Please design the post that carries a radio antenna on an outdoor patrol robot, so that a knock goes to the frame and not to the plastic body.

Heights count from the top of the deck it stands on. The deck is 2 mm thick and has three 4.5 mm holes on a 12.3 mm radius, at 30, 150 and 270 degrees. The body, 3 mm thick with its outer face at 36, has a 25 mm hole round the post. It must lift off over the post and the fitted socket, and keep 2 mm clear all round.

The N socket seats at 36. Its 5/8-24 thread reaches 16 down, and its 3 mm lead leaves at 13 and must run out along the deck at 90 degrees. An 8 mm foam ring, 34 mm outside, seals under the body and wants about 30% squeeze.

The antenna is 468 mm long; allow 20 N at its tip. It stands in rain. We need 400 a year.

A knock of 20 N on a 468 mm antenna needs a metal root, and the shape is round, so the post is turned from 6061-T6.

The foot is 34 mm across, which covers the three screws and matches the foam ring. A shoulder at 27.5 leaves 5.5 mm under the body, so the 8 mm ring is squeezed by 31%. Above it a 20 mm neck passes the 25 mm hole with 2.5 mm all round.

The neck is the weak section: 20 N × 477 mm / 474 mm³ = 20 MPa over the thread, which 6061 carries easily.

The 5/8-24 thread is 18 deep for the socket's 16. Its 14.8 mm core runs right through, so the lead hangs down inside. A notch 6 wide and 6 high in the foot lets it out at 90 degrees, opposite the screw at 270. The three M4 threads are 9 deep from below.

The part in OpenSCAD (millimetres):

```openscad
/* Aerial post. It takes a knock on the antenna down to the mid deck. On the bench it is turned on to the socket, whose lead hangs through its open bore
and is then laid in the notch. The shell goes on and comes off over the socket, so the lead stays plugged in. */

$fn = 96;
eps = 0.01;

PITCH = 0.7;  // M4, ISO 261 coarse

SHELL_T = 3;
AERIAL_Z = 299;
TRAY_TOP = 261;
MID_T = 2;
MID_TOP = TRAY_TOP + MID_T;
AERIAL_SCREWS = [for (a = [30, 150, 270]) 12.3 * [cos(a), sin(a)]];
N_THREAD = 15.875;  // N connector, 5/8-24 UNEF
N_TAP_DRILL = 14.8;
AERIAL_POST_L = AERIAL_Z - MID_TOP;
AERIAL_POST_D = 34;
AERIAL_NECK = 20;
AERIAL_GAP = 5.5;
AERIAL_THREAD = 18;  // depth
AERIAL_SHOULDER = AERIAL_POST_L - SHELL_T - AERIAL_GAP;  // a foam ring on it seals under the shell
AERIAL_NOTCH = 6;
lead = 0.3;

// A hole going down from z = 0.
module hole(d, depth) {
    translate([0, 0, -depth]) cylinder(d = d, h = depth + eps);
}

// Blind tapped hole; the core is drilled three pitches deeper.
module tapped(m, depth) {
    hole(m, depth);
    hole(m - PITCH, depth + 3 * PITCH);
}

// The turned piece; ends and shoulders get a chamfer `lead`.
module post() {
    r = AERIAL_POST_D / 2;
    neck = AERIAL_NECK / 2;
    rotate_extrude()
        polygon([
            [0, 0],
            [r - lead, 0],
            [r, lead],
            [r, AERIAL_SHOULDER - lead],
            [r - lead, AERIAL_SHOULDER],
            [neck, AERIAL_SHOULDER],
            [neck, AERIAL_POST_L - lead],
            [neck - lead, AERIAL_POST_L],
            [0, AERIAL_POST_L]
        ]);
}

difference() {
    post();
    translate([0, 0, AERIAL_POST_L]) {
        hole(N_THREAD, AERIAL_THREAD);
        hole(N_TAP_DRILL, AERIAL_POST_L + eps);
    }
    for (p = AERIAL_SCREWS)
        translate(p) rotate([180, 0, 0]) tapped(4, 9);
    translate([-AERIAL_NOTCH / 2, 0, -eps])
        cube([AERIAL_NOTCH, AERIAL_POST_D, AERIAL_NOTCH + eps]);
}
```
